To renew a coupling on a handheld power tool, the user holds the spindle still by pressing a steel pin into its cross hole. This button carries that pin. Heights are from the spindle's axis, with the button at rest.
- Pin: 3 mm across, from 5.6 to 18 mm high, with a groove 2.2 mm across and 1 mm wide, 0.8 mm below its top. It must never come loose.
- Spring: 4.6 mm outside, round the pin, with its top at 15.4 mm. It pushes with 3.2 N at rest and 7.1 N when pressed.
- Well in the housing: a rounded triangle, 10.6 by 13.4 mm, with its floor at 9.9 mm. The floor ends the 2.5 mm stroke.
- Bezel above: its underside at 13.6 mm stops the button. Its triangular opening is 8.3 by 11.1 mm.
- The surface round the opening is about 18 mm high and rises rearward at about 18°.
- A thumb presses with up to 10 N. Ethanol wipes. 5,000 a year.

The pin must stay fast in the button for good, so I mould the ABS round it. Plastic fills the pin's groove and keys it against the spring and the thumb, with no glue or press fit.

The body is a rounded triangle, 7.8 by 10.6 mm, which clears the bezel's opening by 0.25 mm and cannot turn in it. A flange, 1.2 mm thick and 1 mm wide, catches under the bezel at rest. The underside lies 2.5 mm above the well's floor, so the floor sets the stroke.

A 5.2 mm pocket, 3 mm deep, takes the end of the spring. Above it the plastic grips the last 2.6 mm of the pin, and 2 mm covers the pin's end.

The top slopes at 18° with the surface around it. It stands about 2 mm proud, so the thumb can push it through most of the stroke before it meets the bezel. Its edge is rounded to 1 mm.

The model, in FreeCAD:

```python
"""Lock button. z = 0 is its underside, 12.4 mm above the spindle's axis at rest; x runs rearward along the spindle, from the pin's axis."""

import math
import FreeCAD as App
import Part
from FreeCAD import Vector

DRAFT = 0.6
TALL = 30
NECK_D = 15.2
PIN_D = 3
PIN_Z = 5.6
PIN_L = 12.4
BUTTON, BUTTON_R, BUTTON_Z, BUTTON_TOP, BUTTON_SLOPE = [(-1, 0), (0.8, 2.3)], 3, 12.4, 20, 18
FLANGE_T = 1.2
FLANGE_W = 1
GUIDE_Z = NECK_D / 2
SPRING_Z = GUIDE_Z
SPRING_L = 7.8
POCKET_D = 5.2
PIN = [(PIN_D - 0.8, 0), (PIN_D, 0.4), (PIN_D, PIN_L)]
PIN_GROOVES = [(2.2, PIN_L - 1.8, 1)]


def plan(half, grow, z=0):
    """A triangle that is symmetric about the spindle, grown all round."""
    (x0, y0), (x1, y1) = half
    side = 180 - math.degrees(math.atan2(x1 - x0, y1 - y0))
    corners = [
        (Vector(x0, y0, z), side, 360 - side),
        (Vector(x1, -y1, z), 360 - side, 360),
        (Vector(x1, y1, z), 0, side),
    ]

    def on_arc(centre, angle):
        a = math.radians(angle)
        return centre + Vector(grow * math.cos(a), grow * math.sin(a), 0)

    edges = []
    for i, (centre, start, end) in enumerate(corners):
        following, next_start, _ = corners[(i + 1) % 3]
        edges.append(Part.makeCircle(grow, centre, Vector(0, 0, 1), start, end))
        edges.append(Part.makeLine(on_arc(centre, end), on_arc(following, next_start)))
    return Part.Wire(edges)


def make_lock_pin():
    return turned(PIN, grooves=PIN_GROOVES)


def turned(outside, grooves=()):
    """A round piece about z from its outline, less its grooves."""
    points = [(0, outside[0][1])] + outside + [(0, outside[-1][1])]
    points = [Vector(d / 2, 0, z) for d, z in points]
    profile = Part.Face(Part.makePolygon(points + points[:1]))
    piece = profile.revolve(Vector(0, 0, 0), Vector(0, 0, 1), 360)
    for d, z, width in grooves:
        ring = Part.makeCylinder(TALL, width, Vector(0, 0, z))
        ring = ring.cut(Part.makeCylinder(d / 2, width, Vector(0, 0, z)))
        piece = piece.cut(ring)
    return piece


lean = TALL * math.tan(math.radians(DRAFT))
button = Part.makeLoft([plan(BUTTON, BUTTON_R), plan(BUTTON, BUTTON_R - lean, TALL)], True, True)

above = Part.makeBox(2 * TALL, 2 * TALL, 2 * TALL, Vector(-TALL, -TALL, 0))
above.Placement = App.Placement(
    Vector(0, 0, BUTTON_TOP - BUTTON_Z), App.Rotation(Vector(0, 1, 0), -BUTTON_SLOPE)
)
button = button.cut(above)
top_face = max(button.Faces, key=lambda f: f.CenterOfMass.z)
button = button.makeFillet(1, top_face.Edges)

flange = Part.Face(plan(BUTTON, BUTTON_R + FLANGE_W)).extrude(Vector(0, 0, FLANGE_T))
button = button.fuse(flange).removeSplitter()

pocket = Part.makeCylinder(POCKET_D / 2, SPRING_Z + SPRING_L - BUTTON_Z)
lock_pin = make_lock_pin().translated(Vector(0, 0, PIN_Z - BUTTON_Z))
button = button.cut(pocket).cut(lock_pin).removeSplitter()

result = button
Part.show(result)
```
